- Closes the back of a seven-pole charging connector and keeps its contacts from being pushed out; total plugging force up to 100 N.
- Datum: back edge of the connector body's neck, z toward the lead, flat up, seen from the lead.
- Neck: 48 across, flat at 19.5. Inside it, three bosses with 2.5 holes end at z 0, at (0, 15.5) and (±17, -10).
- Power contacts: earth (0, 0), live (±16, 0) and (±8, -13.9). Collars 11 across, in 11.3 wells, end at z -5 (earth) and -2 (live). Barrels 5.5 across end at z 7 and 10.
- Signal contacts: (±8, 11.2), collars 7 ending at z -5, barrels 3 ending at z 7.
- A resistor, already crimped, joins the earth barrel to the one at (-8, 11.2).
- The grip's flange, 58 across with an opening 48.3 across, starts at z -6.88, just off the body's shoulder at z -7. It ends at z -2.9, leaning to z -2.63 at the sides, and must be held there. Behind it the grip is about 52.5 wide inside.
- The lead can drag the grip's tail, at z 141.5, down with 100 N.
- 400 V between live barrels. 50,000 a year.

One plate can hold all seven contacts and the grip. It is moulded in PA6-GF30 V0, stiff and flame resistant next to live crimps.

- **Plate:** 3.5 mm thick on three screws. With 100 N of plugging force each screw takes about 33 N. The grip asks for more: 100 N at its tail tips it about the flange's lower edge, 148 mm away, and the top of the skirt, 50 mm above that edge, holds it with 100 × 148 / 50 ≈ 300 N. Reckoned about the two lower screws, the top one takes up to 300 × 31 / 25.5 ≈ 360 N. A 2.9 x 9.5 screw has about 3.7 mm of full thread in the boss, which shears at about π × 2.9 × 3.7 × 50 MPa ≈ 1700 N; even half of that is over twice the load.
- **Stubs:** they reach into the wells and end on the collars, 2 mm long for the live contacts and 5 mm for the others.
- **Skirt:** 52 mm across, it slips over the neck to z -2.6. It overlaps the grip's opening by about 1.8 mm, a little more at the flat, and so holds the flange with 0.3 mm play at top and bottom, but only 0.03 mm at the sides, where the flange leans back. With the 0.12 mm in front of the flange, 0.15 mm is left in all for moulding tolerances. That is too little: neck, skirt and flange, moulded to ±0.1 mm each, can take up 0.3 mm, and the grip then won't go in. The skirt's end must lean back with the flange, to z -2.33 at the sides; this leaves 0.3 mm behind the flange all round, and 0.42 mm in all.
- **Chimneys:** tubes with walls of about 1.4 mm shroud the four live barrels and end 1 mm beyond them, to separate the phases.
- **Slot:** 3.2 mm wide from the earth hole to the signal hole at (-8, 11.2), so that the plate passes over the resistor.

The model, in FreeCAD:

```python
"""Retainer. Traps the sleeves' collars; its skirt and the body form the groove that the grip closes on.

Here z runs from the connector's front rim, so the back edge of the body's neck, the brief's datum, lies at z = 45.5.
"""

import math

import FreeCAD as App
import Part
from FreeCAD import Vector

WALL = 3
DRAFT = 0.6
SLOPE = math.tan(math.radians(DRAFT))
SMALL = 2.9
WELL_DEPTH = 35.5
POWER_PINS = {"L1": (-16, 0), "L2": (-8, -13.9), "L3": (8, -13.9), "N": (16, 0), "PE": (0, 0)}  # seen from the grip, as on the face of a car's inlet
PILOT_PINS = {"CP": (8, 11.2), "PP": (-8, 11.2)}  # CP lies on the side of N
PINS, LIVE = {**POWER_PINS, **PILOT_PINS}, ["L1", "L2", "L3", "N"]
POWER_CONTACT = {"collar": 11, "barrel": 5.5}
PILOT_CONTACT = {"collar": 7, "barrel": 3}
CONTACTS = {net: POWER_CONTACT if net in POWER_PINS else PILOT_CONTACT for net in PINS}
BODY_L = WELL_DEPTH + WALL
SEATS = {net: BODY_L if net in LIVE else WELL_DEPTH for net in PINS}  # the live sleeves stand back, so that earth makes first and parts last
COLLAR_L = 5
BARREL_L = 12
BARREL_ENDS = {net: seat + COLLAR_L + BARREL_L for net, seat in SEATS.items()}
SPIGOT, SPIGOT_L, RETAINER, RETAINER_T = (48, 19.5), 7, (52, 22), 3.5
RETAINER_SCREWS = [(0, 15.5), (17, -10), (-17, -10)]
GRIP_FLANGE = 4
UP = Vector(0, 0, 1)
TO_PROXIMITY, PROXIMITY_R = math.degrees(math.atan2(*PINS["PP"][::-1])), math.hypot(*PINS["PP"])


def peg(spots, d, root, tip):
    """Drafted pins or holes along z, d across at the tip."""
    length = abs(tip - root)
    axis = UP if tip > root else -UP
    return [Part.makeCone(d / 2 + length * SLOPE, d / 2, length, Vector(x, y, root), axis) for x, y in spots]


def bore(spots, d, z0, z1):
    return [Part.makeCylinder(d / 2, z1 - z0, Vector(x, y, z0)) for x, y in spots]


def oblong(w, h, r, x, z):
    """A rectangle with rounded corners, centred on x, as a wire at height z."""
    a, b = w / 2 - r, h / 2 - r
    corners = [(x + a, b), (x - a, b), (x - a, -b), (x + a, -b)]
    arcs = [
        Part.ArcOfCircle(Part.Circle(Vector(cx, cy, z), UP, r), i * math.pi / 2, (i + 1) * math.pi / 2)
        for i, (cx, cy) in enumerate(corners)
    ]
    edges = []
    for i, arc in enumerate(arcs):
        edges.append(Part.LineSegment(arcs[i - 1].EndPoint, arc.StartPoint).toShape())
        edges.append(arc.toShape())
    return Part.Wire(edges)


def flatted(size, root, tip, grow=0):
    """A Type 2 outline: round, with a flat on top. Laid at z = root and narrowing toward z = tip."""
    r, flat, far = size[0] / 2 + grow, size[1] + grow, size[0]
    inset = abs(tip - root) * SLOPE
    cone = Part.makeCone(r, r - inset, abs(tip - root), Vector(0, 0, root), UP if tip > root else -UP)
    side = Part.makePolygon([
        Vector(-far, -far, root),
        Vector(-far, flat, root),
        Vector(-far, flat - inset, tip),
        Vector(-far, -far, tip),
        Vector(-far, -far, root),
    ])
    return cone.common(Part.Face(side).extrude(Vector(2 * far, 0, 0)))


skirt, plate = BODY_L + GRIP_FLANGE + 0.4, BODY_L + SPIGOT_L
back, chimney = plate + RETAINER_T, BARREL_ENDS["N"] + 1

body = flatted(RETAINER, back, skirt).cut(flatted(SPIGOT, skirt, plate, 0.2))
pegs = peg([PINS[net] for net in LIVE], POWER_CONTACT["barrel"] + 3.5, back, chimney)  # these shroud the live barrels
holes = []
for net, c in CONTACTS.items():
    pegs += peg([PINS[net]], c["collar"] - 0.5, plate, SEATS[net] + COLLAR_L)
    holes += peg([PINS[net]], c["barrel"] + 0.5, chimney, SEATS[net] + COLLAR_L)

inset = (back - BODY_L) * SLOPE
slot = Part.makeLoft([
    oblong(PROXIMITY_R - 2 * inset, 3.2 - 2 * inset, 1 - inset, PROXIMITY_R / 2, BODY_L),
    oblong(PROXIMITY_R, 3.2, 1, PROXIMITY_R / 2, back),
], True, True)
holes.append(slot.rotated(Vector(0, 0, 0), UP, TO_PROXIMITY))  # passes the coding resistor
holes += bore(RETAINER_SCREWS, SMALL + 0.3, plate, back)

result = body.multiFuse(pegs).removeSplitter()
for hole in holes:
    result = result.cut(hole)
result = result.removeSplitter()
Part.show(result)
```
